This is the standing shaft of a hub-motor wheel: the wheel turns and the shaft doesn't. Distances are outward from the outer face of the clamp that holds it.

- Clamp, −32 to 0: a channel 17.1 mm wide whose floor and roof close to 15 mm apart.
- Seal lip on 17 mm, between 1.5 and 6.5.
- Bearings with a 17 mm bore at 8 to 18 and 42.5 to 52.5. Their inner rings slide on and must not be clamped against each other: leave 0.2 mm of end float.
- Stator, 20 mm bore, at 26.5 to 41.5, with a 6 × 6 × 12 parallel key.
- Two leads, 4.5 and 3.5 mm, run from the clamp end into the motor between the inner bearing and the stator. Potting round them at the clamp end, 12 mm deep, keeps water out.

The tyre's middle is at 30. Allow 400 N there and 8 Nm of motor torque. At assembly a rod with an M6 thread, passed through the hub, must guide the hub on against the magnets' pull. Wet floors. 120 a year.

The leads decide this shaft. Side by side they measure 8 mm, so the bore is 10 mm, and it runs from the clamp end to just short of the stator. A 10 mm wide slot lets them out there. It reaches back under the bearing so that they can bend gently.

That slot is the weak place: about 6 Nm of bending on some 180 mm³ gives 35 MPa, and the motor's 8 Nm adds up to 65 MPa of shear in the opened tube. C45 steel carries both with a wide margin. The shaft is turned from both ends, milled and blackened.

A 22 mm collar between 18 and 26.5 is the shoulder for the inner bearing and for the stator. The stator's seat ends 0.2 mm short of the outer bearing, which is the end float asked for. Flats 15 mm apart take the motor's torque in the clamp. The outer end is solid and has an M6 thread for the guide rod.

CAD program (CadQuery, mm):

```python
"""Axle. z runs outward from the tyre's inner face, which lies 7.5 mm outside the clamp's outer face; -x points up."""

import cadquery as cq

SIDES = (1, -1)  # lower and upper flat
TIGHT = 0.02  # added to the radius of the stator's seat for a press fit; taken off the journals' diameter so that the bearings slide on
WHEEL_W = 45
TRACK = 360
WHEEL_X = (TRACK - WHEEL_W) / 2  # inner face of the tyre, where z is 0
HUB_FLOOR = 35
BEARING_BORE = 17
BEARING_W = 10
BEARING_Z = (0.5, HUB_FLOOR)
COLLAR_D, SEAT_D, SEAT_Z, AXLE_END, AXLE_BORE, AXLE_FLATS = 22, 20, 19, 44.5, 10, 15
END_FLOAT = 0.2  # keeps the two bearings from being clamped against each other
LEAD_SLOT_W = 10
LEAD_SLOT_Z = (4, 19.5)
PILOT_TAP_DEPTH = 12
KEY_W, KEY_L, KEY_DEPTH, KEY_Z = 6, 12, 3.5, 27  # DIN 6885 A
CARRIER_X = 134
CARRIER_W = 32
AXLE_START, FLAT_END = CARRIER_X - CARRIER_W / 2 - WHEEL_X, CARRIER_X + CARRIER_W / 2 - WHEEL_X


def turned_part(profile):
    """A solid of revolution about z from (radius, z) corners."""
    return cq.Workplane("XZ").polyline(profile).close().revolve(360, (0, 0, 0), (0, 1, 0))


def tapped_end(r, z, way, depth):
    """The profile of a tapped hole in an end face at z, from the axis outward."""
    return [(0, z + way * (depth + 1.5)), (r - 0.5, z + way * depth), (r - 0.5, z + way * (depth - 2)), (r, z + way * (depth - 2)), (r, z)]


LEAD_IN = 0.5
JOURNAL_R = (BEARING_BORE - TIGHT) / 2
COLLAR_Z = BEARING_Z[0] + BEARING_W
AXLE_BORE_END, SEAT_R, SEAT_END = SEAT_Z - 2, SEAT_D / 2 + TIGHT, HUB_FLOOR - END_FLOAT
AXLE_PROFILE = [
    (AXLE_BORE / 2, AXLE_START),
    (JOURNAL_R - LEAD_IN, AXLE_START),
    (JOURNAL_R, AXLE_START + LEAD_IN),
    (JOURNAL_R, COLLAR_Z),
    (COLLAR_D / 2, COLLAR_Z),
    (COLLAR_D / 2, SEAT_Z),
    (SEAT_R, SEAT_Z),
    (SEAT_R, SEAT_END - LEAD_IN),
    (SEAT_R - LEAD_IN, SEAT_END),
    (JOURNAL_R, SEAT_END),
    (JOURNAL_R, AXLE_END - LEAD_IN),
    (JOURNAL_R - LEAD_IN, AXLE_END),
    (0, AXLE_END),
    (0, AXLE_BORE_END + 3),
    (AXLE_BORE / 2, AXLE_BORE_END),
]
AXLE_TOP = cq.Plane(origin=(0, 0, 0), xDir=(0, 0, 1), normal=(-1, 0, 0))

pilot_tap = turned_part([*tapped_end(3, AXLE_END, -1, PILOT_TAP_DEPTH), (0, AXLE_END)])
flats = (
    cq.Workplane("XY", origin=(0, 0, FLAT_END))
    .pushPoints([(s * (AXLE_FLATS / 2 + 2), 0) for s in SIDES])
    .rect(4, 20)
    .extrude(-40)
)
# the leads leave the bore here
lead_slot = (
    cq.Workplane(AXLE_TOP)
    .center(sum(LEAD_SLOT_Z) / 2, 0)
    .slot2D(LEAD_SLOT_Z[1] - LEAD_SLOT_Z[0], LEAD_SLOT_W)
    .extrude(15)
)
keyway = (
    cq.Workplane(AXLE_TOP)
    .workplane(offset=SEAT_D / 2 - KEY_DEPTH)
    .center(KEY_Z, 0)
    .slot2D(KEY_L, KEY_W)
    .extrude(10)
)

result = turned_part(AXLE_PROFILE).cut(pilot_tap).cut(flats).cut(lead_slot).cut(keyway)
```
